An electric actuator lifts a mower's cutting deck. Its rear eye is pinned between two upright posts; this is the one further from the machine's middle.

Measured from the pin's axis:
- M10 pivot bolt, through both posts.
- The post is fixed to a steel block on the side of the frame rail. The block is 30 mm wide fore and aft, centred under the pin, and reaches from 145 to 181 mm below it. Its outer face is in line with the post's inner face.
- Load: the actuator pushes and pulls nearly level, 3,000 N at its peak, shared equally by the two posts.
- At the pin's height, stay within 20 mm of the axis fore and aft, as the gear head begins 24 mm ahead. On the machine's right the actuator is turned over, and its gear head reaches 40 mm below the axis, with corners rounded to 4 mm. As the deck goes down, the actuator's front end dips to 3.4° below level.
- Outdoors, 600 a year.

This post is a cantilever: 1,500 N at the pin, held 145 mm below. The moment at the block's top is 1,500 × 145 = 218 N m, and it acts in the plane of the plate, so width is worth more than thickness.

I cut it from 5 mm S235 by laser, flat, with no bends. Round the pin it is a 16 mm radius, which stays inside the room beside the gear head. From there it widens to 67 mm at 140 mm down, close to where the moment peaks. The stress there is about 60 MPa.

The front edge can't slope out straight from the pin's radius. On the right-hand post, with the deck down, the gear head's lower corner would come within 0.5 mm of it, and the play in the pivot's holes can take 0.3 mm of that. So the front edge runs straight down, 16 mm ahead of the pin's axis, to 45 mm below it, and only then slopes out to the full width, through a hollow of 20 mm radius instead of a sharp corner. This leaves the gear head 5.8 mm, or 5.5 mm with the play taken up. The stress stays near 60 MPa.

The inner post still slopes out straight from its pin's radius, and on the right, with the deck down, it comes within 0.6 mm of the gear head, before any play. Its designer is asked for the same straight run, 16 mm ahead of the axis to 45 mm below it.

Below its widest point this post narrows to a 50 mm foot that ends 185 mm under the pin. The foot overlaps the block by 10 mm at each side and 4 mm below, which leaves a ledge for a fillet weld. The hole is 10.3 mm, close on the M10 bolt so that the pivot doesn't rattle.

CAD program (build123d, mm):

```python
"""Outer post."""

import math
from build123d import *

LUG_T = 5
TUBE = 50
FRAME_Z = 414
FRAME_TOP = FRAME_Z + TUBE / 2
PIN_HOLE = 10.3
POST_Z = 579
POST_FOOT = 394
CUT = Mode.SUBTRACT


def polar(r, degrees, about=(0, 0)):
    return about[0] + r * math.cos(math.radians(degrees)), about[1] + r * math.sin(math.radians(degrees))


def wraps(circles):
    """For each circle (u, v, r) of an anticlockwise loop: where a taut line meets it and how far it wraps, in degrees."""
    leave = [math.degrees(math.atan2(b[1] - a[1], b[0] - a[0]) - math.acos((a[2] - b[2]) / math.dist(a[:2], b[:2])))
             for a, b in zip(circles, circles[1:] + circles[:1])]
    return [(leave[k - 1], (leave[k] - leave[k - 1]) % 360 - 360 * (c[2] < 0)) for k, c in enumerate(circles)]


def around(*circles):
    """The face inside a taut line round circles (u, v, r), anticlockwise; r = 0 is a corner, a negative r a hollow."""
    runs = [[Vector(*polar(c[2], start + f * wrap, c)) for f in (0, 0.5, 1)] for c, (start, wrap) in zip(circles, wraps(circles))]
    edges = []
    for c, run, after in zip(circles, runs, runs[1:] + runs[:1]):
        if c[2]:
            edges.append(Edge.make_three_point_arc(*run))
        edges.append(Edge.make_line(run[2], after[0]))
    return Face(Wire(edges))


def plate(face, t, *holes):
    """A plate in the YZ plane, t thick about x = 0, with holes (y, z, d)."""
    with BuildPart() as part:
        with BuildSketch(Plane.YZ):
            add(face)
            for y, z, d in holes:
                with Locations((y, z)):
                    Circle(d / 2, mode=CUT)
        extrude(amount=t / 2, both=True)
    return part.part


knee, foot = FRAME_TOP - POST_Z, POST_FOOT - POST_Z

# The hollow keeps the front edge 16 ahead of the pin down to 45 below it, clear of the gear head
result = plate(around((0, 0, 16), (-36, -45, -20), (-30, knee, 5), (-20, foot + 5, 5), (20, foot + 5, 5), (27, knee, 5)), LUG_T, (0, 0, PIN_HOLE))
```
